This part bolts a 2.9 kW servo motor to its machine and carries the front bearing. Depths run rearwards from the mounting face. Angles run anticlockwise from the right, seen from the shaft end.
- Machine: 180 mm square flange, pilot 114.3 h7 and 3.2 high, four M12 bolts on a 200 circle, on the diagonals. A tight pilot must be easy to push off.
- Seal 45 x 62 x 8, rear face at 8.3.
- Bearing 85 outside, 19 wide, front face at 11, in a steel ring 89.09 outside. A flat keeper clamps it from behind with six M3 screws on a 96 circle. A circlip on the shaft, about 59 across when spread, goes in from the front and lies against the bearing's front face.
- Frame: front face at 21, bore 168 H6, four M8 cap screws with 2 mm washers on a 185 circle at 60, 150, 240 and 330 degrees, heads below the mounting face. Watertight, 1.5 mm O-ring. A 4 mm dowel stands 4 mm out of the frame's front face on the 185 circle, at 300 degrees, and clocks the bracket.
- Coil ends start at 20.5, between radii 53 and 75.
- Loads: 2.6 kN radial at the bearing, 490 N axial, 45 N m.
- 10,000 a year.

The bracket must join four round fits on one axis and still have a stiff flange. The flange is 18 mm thick and solid at its corners, where a pressure die casting would tend to be porous, so I pour A356 in a gravity die and machine the fits.

Inside the flange's thick rim, walls of about 5 mm leave room for the coil ends. Eight ribs tie the bearing hub to the rim; they stop at 16 mm depth, clear of the coils at 20.5.

The hub ends at 29.7 mm while the bearing ends at 30, so the keeper clamps the bearing and not the hub. The M8 pockets are 11.5 mm deep: an 8 mm head and 2 mm washer stay 1.5 mm below the face. That face is relieved by 0.3 mm inside radius 78, so it bears near the bolts. The 6 mm spigot has a 1.15 mm deep O-ring groove, a squeeze of 23 percent. Screws in four M6 jacking holes push the flange off its pilot.

The part in build123d (millimetres):

```python
"""Front bracket. The mounting face is z = 0 and +z points out along the shaft, so depths are negative z; angles run from +x towards +y."""

import math
from functools import cache
from build123d import *

FLANGE = 180
FLANGE_T = 18
FLANGE_CORNER = 30
BARREL_R = 87
RIB_IN, RIB_OUT = 35, 54  # a rib's flanks, from the centre line
RIB_EDGE, RIB_BLEND = 1.5, 3
FRAME_FRONT_Z = -21
POURED_STOCK = 1
DRAFT, CORE_DRAFT = 1, 2.5
LEAD = 0.5  # lead-in chamfers
TIE_R = 92.5  # circle of the M8 frame screws
FRONT_TIE_ANGLE, REAR_TIE_ANGLE = 60, 30
TIE_HOLE = 9
DOWEL_SUNK = 8
DOWEL_HOLE = 4.2
FRONT_DOWEL_ANGLE = REAR_TIE_ANGLE + 270
SPIGOT_R, SPIGOT_L = 84, 6  # 168 H6/k6, a transition fit that keeps the bearing on the frame's axis
GLAND_W, GLAND_DEEP, GLAND_AT = 2, 1.15, 1.5  # grooves for 1.5 mm O-rings
PILOT_R, PILOT_H = 114.29 / 2, 3.2  # 114.3 h7, the standard pilot of a 180 flange
BOLT_R, BOLT_HOLE = 100, 13.5  # for M12 bolts
JACK_R, JACK_ANGLE, JACK_D = 102, 37, 6
NOTCH_W, NOTCH_DEEP = 19, 11.5
RELIEF_R, RELIEF_DEEP = 78, 0.3
UNDERCUT_W, UNDERCUT_DEEP = 4, 0.8
RECESS_R, RECESS_Z = 52, -6
BOSS_R, BOSS_Z = 38.5, 2
MOUTH_R = 34
SEAL_R = 31
SEAL_SEAT_Z = -8.3
LIP_R, LIP_Z = 30, -10.2  # the seal's stop; the spread circlip passes it
FRONT_WALL = 5
FRONT_ROOM_R = 80.5
FRONT_HUB_R = 49.5
WEB_T, WEB_Z = 3, -16  # inner ribs
KEEPER_BORE_R = 38.5
KEEPER_SCREW_R, KEEPER_SCREWS, KEEPER_SCREW_ANGLE, KEEPER_BOSS_D = 48, 6, 30, 8  # driven from the motor side into blind holes
FRONT_BEARING = (45, 85, 19)  # 6209
FRONT_BEARING_Z = -11
KEEPER_Z = FRONT_BEARING_Z - FRONT_BEARING[2]
FRONT_HUB_Z = KEEPER_Z + 0.3  # the outer ring (19 +0/-0.12) stands 0.18 proud at least, less any error in the hub's depth, so the keeper always clamps it
SEAT_RING_T = 2
FRONT_SEAT_R = FRONT_BEARING[1] / 2 + SEAT_RING_T
M3_THREAD, M3_DRILL = 8.5, 10.5
UP = (Align.CENTER, Align.CENTER, Align.MIN)
DOWN = (Align.CENTER, Align.CENTER, Align.MAX)


def tan(degrees):
    return math.tan(math.radians(degrees))


def polar(radius, degrees):
    return radius * math.cos(math.radians(degrees)), radius * math.sin(math.radians(degrees))


def circle_of(radius, count, start):
    return [polar(radius, start + 360 * k / count) for k in range(count)]


def outline(points, plane=Plane.XY):
    """A closed figure through (u, v) or (u, v, corner radius)."""
    corners = [p[:2] for p in points]
    area = sum(a[0] * b[1] - a[1] * b[0] for a, b in zip(corners, corners[1:] + corners[:1]))
    with BuildSketch(plane) as figure:
        Polygon(*(corners if area > 0 else corners[::-1]), align=None)
        for u, v, *radius in points:
            if radius:
                fillet(figure.vertices().sort_by_distance((u, v, 0))[0], radius[0])
    return figure.sketch


def section(points):
    """Half a round piece, through (radius, z) or (radius, z, corner radius)."""
    return outline(points, Plane.XZ)


def spigot(radius, root, length, way):
    """From root to tip of a spigot with its O-ring groove and lead-in, as (radius, z)."""
    gland = [(radius, GLAND_AT), (radius - GLAND_DEEP, GLAND_AT), (radius - GLAND_DEEP, GLAND_AT + GLAND_W), (radius, GLAND_AT + GLAND_W)]
    steps = [(radius, 0), *gland, (radius, length - 2 * LEAD), (radius - LEAD, length)]
    return [(u, root + way * v) for u, v in steps]


def barrel_outline(z, closed_sides=False):
    """The barrel with its eight ribs; closed_sides, not used here, fills the gaps between the side ribs."""
    with BuildSketch(Plane.XY.offset(z)) as figure:
        Circle(BARREL_R)
        middle = (RIB_IN + RIB_OUT) / 2
        with Locations((middle, 0), (-middle, 0)):
            Rectangle(RIB_OUT - RIB_IN, FLANGE)
        with Locations((0, middle), (0, -middle)):
            Rectangle(FLANGE, RIB_OUT - RIB_IN)
        if closed_sides:
            Rectangle(FLANGE, 2 * RIB_OUT)
        corners = [v for v in figure.vertices() if math.hypot(v.X, v.Y) > BARREL_R + 1]
        fillet([v for v in figure.vertices() if v not in corners], RIB_BLEND)
        fillet([figure.vertices().sort_by_distance(v)[0] for v in corners], RIB_EDGE)
    return figure.sketch


def blind_hole(d, thread, drill, pitch):
    """A tapped hole below z = 0: thread at its major diameter, core hole and drill point."""
    core = round(d - pitch + 0.01, 1) / 2
    with BuildPart() as hole:
        revolve(section([(0, 0), (d / 2, 0), (d / 2, -thread), (core, -thread), (core, -drill), (0, -drill - core * tan(20))]), Axis.Z)
    return hole.part


def keeper_screws():
    return circle_of(KEEPER_SCREW_R, KEEPER_SCREWS, KEEPER_SCREW_ANGLE)


@cache
def front_casting():
    """Poured in a gravity die, as the flange is solid at its corners."""
    seat_r, slope = FRONT_SEAT_R, tan(CORE_DRAFT)
    hub_end, ring_end = FRONT_HUB_Z - POURED_STOCK, FRAME_FRONT_Z - SPIGOT_L - POURED_STOCK
    floor, step_r = RECESS_Z - FRONT_WALL, RECESS_R + FRONT_WALL
    with BuildPart() as casting:
        with BuildSketch(Plane.XY.offset(-FLANGE_T)):
            RectangleRounded(FLANGE, FLANGE, FLANGE_CORNER)
        extrude(amount=FLANGE_T + POURED_STOCK, taper=DRAFT)
        extrude(barrel_outline(-FLANGE_T), amount=FRAME_FRONT_Z + FLANGE_T - POURED_STOCK)
        # pilot and spigot
        revolve(section([(0, PILOT_H + POURED_STOCK), (PILOT_R + POURED_STOCK, PILOT_H + POURED_STOCK), (PILOT_R + 1.3, 0), (0, 0)]), Axis.Z)
        revolve(section([(0, FRAME_FRONT_Z), (SPIGOT_R + 1.3, FRAME_FRONT_Z), (SPIGOT_R + POURED_STOCK, ring_end), (0, ring_end)]), Axis.Z)
        # recess round the seal boss
        top = PILOT_H + POURED_STOCK
        revolve(section([(BOSS_R - 0.2, top), (RECESS_R + 0.1, top), (RECESS_R - 0.6, RECESS_Z, 1), (BOSS_R + 0.6, RECESS_Z, 1)]), Axis.Z, mode=Mode.SUBTRACT)
        # room for the coil ends
        revolve(section([(0, hub_end), (FRONT_ROOM_R, hub_end), (FRONT_ROOM_R + slope * (hub_end + FRONT_WALL), -FRONT_WALL, 3), (step_r + 1, -FRONT_WALL, 2), (step_r - 1, floor, 2), (0, floor)]), Axis.Z, mode=Mode.SUBTRACT)
        # bearing hub with the keeper's bosses and eight ribs
        with BuildSketch(Plane.XY.offset(floor + 1)) as hub:
            Circle(FRONT_HUB_R + 0.7)
            with Locations(keeper_screws()):
                Circle(KEEPER_BOSS_D / 2 + 0.7)
            fillet(hub.vertices().filter_by(lambda v: min(abs(v.X), abs(v.Y)) > 1 and math.hypot(v.X, v.Y) < FRONT_HUB_R + 1), 2)
        extrude(amount=hub_end - floor - 1, taper=2)
        with BuildSketch(Plane.XY.offset(-FRONT_WALL + 1)):
            with PolarLocations((step_r + FRONT_ROOM_R) / 2, 8):
                Rectangle(FRONT_ROOM_R - step_r + 4, WEB_T + 1)
        extrude(amount=WEB_Z + FRONT_WALL - 1, taper=2)
        with BuildSketch(Plane.XY.offset(floor + 1)):
            with PolarLocations((seat_r + step_r) / 2 + 2, 8):
                Rectangle(step_r - seat_r, WEB_T + 1 + 2 * tan(2) * RECESS_Z)
        extrude(amount=WEB_Z - floor - 1, taper=2)
        # cored bores
        revolve(section([(0, top), (SEAL_R - 1, top), (SEAL_R - 1.5, SEAL_SEAT_Z + POURED_STOCK), (LIP_R - POURED_STOCK, SEAL_SEAT_Z + POURED_STOCK), (LIP_R - POURED_STOCK, LIP_Z - 1.8), (seat_r - 1.8, LIP_Z - 1.8, 1.5), (seat_r - 1, hub_end), (0, hub_end)]), Axis.Z, mode=Mode.SUBTRACT)
        with Locations([(x, y, POURED_STOCK) for x, y in circle_of(BOLT_R, 4, 45)]):
            Cone(BOLT_HOLE / 2 - 1.7, BOLT_HOLE / 2 - 1, FLANGE_T + POURED_STOCK, align=DOWN, mode=Mode.SUBTRACT)
        # open pockets for the frame screws' heads
        with BuildSketch(Plane.XY.offset(-NOTCH_DEEP)):
            with PolarLocations(0, 4):
                with Locations(Vector(polar(TIE_R, FRONT_TIE_ANGLE)) + (0, NOTCH_W / 2)):
                    SlotCenterToCenter(NOTCH_W, NOTCH_W - 0.8, rotation=90)
        extrude(amount=NOTCH_DEEP + 1, taper=-2, mode=Mode.SUBTRACT)
    return casting.part


seat_r, groove_r = FRONT_SEAT_R, PILOT_R + UNDERCUT_W
tip = FRAME_FRONT_Z - SPIGOT_L
turned = [
    (LIP_R, LIP_Z), (LIP_R, SEAL_SEAT_Z), (SEAL_R, SEAL_SEAT_Z), (SEAL_R, -2 * LEAD), (SEAL_R + LEAD, 0), (MOUTH_R, 0), (MOUTH_R, BOSS_Z),
    (RECESS_R - 2, BOSS_Z), (RECESS_R - 2, PILOT_H), (PILOT_R - LEAD, PILOT_H), (PILOT_R, PILOT_H - LEAD),
    (PILOT_R, -UNDERCUT_DEEP), (groove_r, -UNDERCUT_DEEP), (groove_r, -RELIEF_DEEP), (RELIEF_R, -RELIEF_DEEP), (RELIEF_R, 0),
    (FLANGE, 0), (FLANGE, FRAME_FRONT_Z), *spigot(SPIGOT_R, FRAME_FRONT_Z, SPIGOT_L, -1), (RELIEF_R, tip), (RELIEF_R, FRONT_HUB_Z),
    (seat_r + LEAD, FRONT_HUB_Z), (seat_r, FRONT_HUB_Z + 2 * LEAD), (seat_r, FRONT_BEARING_Z), (KEEPER_BORE_R, FRONT_BEARING_Z), (KEEPER_BORE_R, LIP_Z),
]
with BuildPart() as bracket:
    add(front_casting())
    revolve(section(turned), Axis.Z, mode=Mode.INTERSECT)
    with Locations(circle_of(BOLT_R, 4, 45)):
        Hole(BOLT_HOLE / 2)
    with Locations(circle_of(JACK_R, 4, JACK_ANGLE)):
        Hole(JACK_D / 2)
    with Locations(circle_of(TIE_R, 4, FRONT_TIE_ANGLE)):
        Hole(TIE_HOLE / 2)
    with Locations([Location((x, y, FRONT_HUB_Z), (180, 0, 0)) for x, y in keeper_screws()]):
        add(blind_hole(3, M3_THREAD, M3_DRILL, 0.5), mode=Mode.SUBTRACT)
    with Locations((*polar(TIE_R, FRONT_DOWEL_ANGLE), FRAME_FRONT_Z)):
        Cylinder(DOWEL_HOLE / 2, DOWEL_SUNK, align=UP, mode=Mode.SUBTRACT)

result = bracket.part
```
